Five 1 mm cords work the digits of a toy hand, and this cross wall in its palm turns them from the wearer's levers into their lanes. From the middle of the back plate's underside, the finger cords pass 14 mm below it, 13 and 39 mm to each side, and the thumb's cord 7 mm below it, 44.5 mm towards the thumb. Side walls, 6 mm thick in all and 94 mm apart, have 8.92 × 2.92 mm slots centred 9 mm down; a 3 mm floor lies 21 mm down, with 14.92 × 2.92 mm slots 26 mm to each side. Each finger cord bends by up to 52° and presses down with 11 N, and the thumb's bends by about 50° and presses with 13 N. It is pushed together by hand, in 30,000 hands a year.

The cords load the wall with some 57 N, most of it in the wall's own plane, where a board is stiffest. A single laser-cut sheet of 3 mm plywood, 94 × 21 mm, carries it.

The cords run through plain 3 mm holes, which leave a 1 mm cord free to change its angle as the levers swing. Under each finger eye there are 5.5 mm of wood above the floor. The thumb's eye lies only 1 mm inside the body's end, but at the height of the side tab, so the tab's wood continues beyond it.

The side tabs are 9 mm high and 6 mm long, and so reach through the whole double wall. Two 15 mm tabs plug into the floor. All have lead-ins and barbs. Three windows of 18 × 7 mm lighten the wall between the finger lanes.

The part in FreeCAD (millimetres):

```python
"""Guide rib: x runs towards the thumb and y up, from the middle of the back plate's top face, 3 mm above its underside."""

import FreeCAD as App
import Part
from FreeCAD import Vector

BOARD = 3  # the sheets are sorted to within 0.1, and the laser cuts to within 0.1
BARB, BARB_L = 0.15, 1.2  # on both edges of a tab or notch: they bring the grip there to 0.38, and to 0.18 at the loose limit
LEAD_IN = 0.5  # on the corners of each tab
TAB = 15
TENON = 9  # at the ends of the ribs
PITCH = 26
KNUCKLE_END = {"index": 85, "middle": 95, "ring": 85, "little": 66}
LANE = {finger: (1.5 - k) * PITCH for k, finger in enumerate(KNUCKLE_END)}
CORD_EYE = 3
HALF = 50
RIB_TENON_Z = -12
RIB_TAB_Y = 26
RIB_WINDOW = (18, 7)
RIB_EYE_Z, THUMB_EYE = -17, (44.5, -10)  # where the tendons pass the guide rib
PALM_TOP = -24
PALM_HALF = HALF - BOARD
DOWN, RIGHT, LEFT = 180, -90, 90


def both_edges(edge):
    return [*edge, *[(-x, y) for x, y in reversed(edge)]]


def tab(x, y, width, way, reach=BOARD):
    """A tab that rises from (x, y), with lead-ins and barbs."""
    w, middle = width / 2, BOARD / 2
    edge = [(w, 0), (w, middle - BARB_L / 2), (w + BARB, middle), (w, middle + BARB_L / 2), (w, reach - LEAD_IN), (w - LEAD_IN, reach)]
    place = App.Placement(Vector(x, y, 0), App.Rotation(Vector(0, 0, 1), way))
    return [place.multVec(Vector(px, py, 0)) for px, py in both_edges(edge)]


def hole(x, y, d):
    return Part.makeCylinder(d / 2, BOARD, Vector(x, y, 0))


def slot(x, y, length, width):
    r = width / 2
    s = length / 2 - r
    a, b = Vector(x - s, y - r, 0), Vector(x + s, y - r, 0)
    c, d = Vector(x + s, y + r, 0), Vector(x - s, y + r, 0)
    wire = Part.Wire([
        Part.LineSegment(a, b).toShape(),
        Part.Arc(b, Vector(x + s + r, y, 0), c).toShape(),
        Part.LineSegment(c, d).toShape(),
        Part.Arc(d, Vector(x - s - r, y, 0), a).toShape(),
    ])
    return Part.Face(wire).extrude(Vector(0, 0, BOARD))


def rib_outline(reach):
    points = [
        Vector(-PALM_HALF, -BOARD, 0),
        *tab(-PALM_HALF, RIB_TENON_Z, TENON, LEFT, reach),
        Vector(-PALM_HALF, PALM_TOP, 0),
        *tab(-RIB_TAB_Y, PALM_TOP, TAB, DOWN),
        *tab(RIB_TAB_Y, PALM_TOP, TAB, DOWN),
        Vector(PALM_HALF, PALM_TOP, 0),
        *tab(PALM_HALF, RIB_TENON_Z, TENON, RIGHT, reach),
        Vector(PALM_HALF, -BOARD, 0),
    ]
    return Part.Face(Part.makePolygon(points + points[:1]))


part = rib_outline(2 * BOARD).extrude(Vector(0, 0, BOARD))
openings = [hole(y, RIB_EYE_Z, CORD_EYE) for y in LANE.values()]
openings.append(hole(*THUMB_EYE, CORD_EYE))
openings += [slot(x, RIB_TENON_Z, *RIB_WINDOW) for x in (-PITCH, 0, PITCH)]

result = part.cut(openings)
Part.show(result)
```
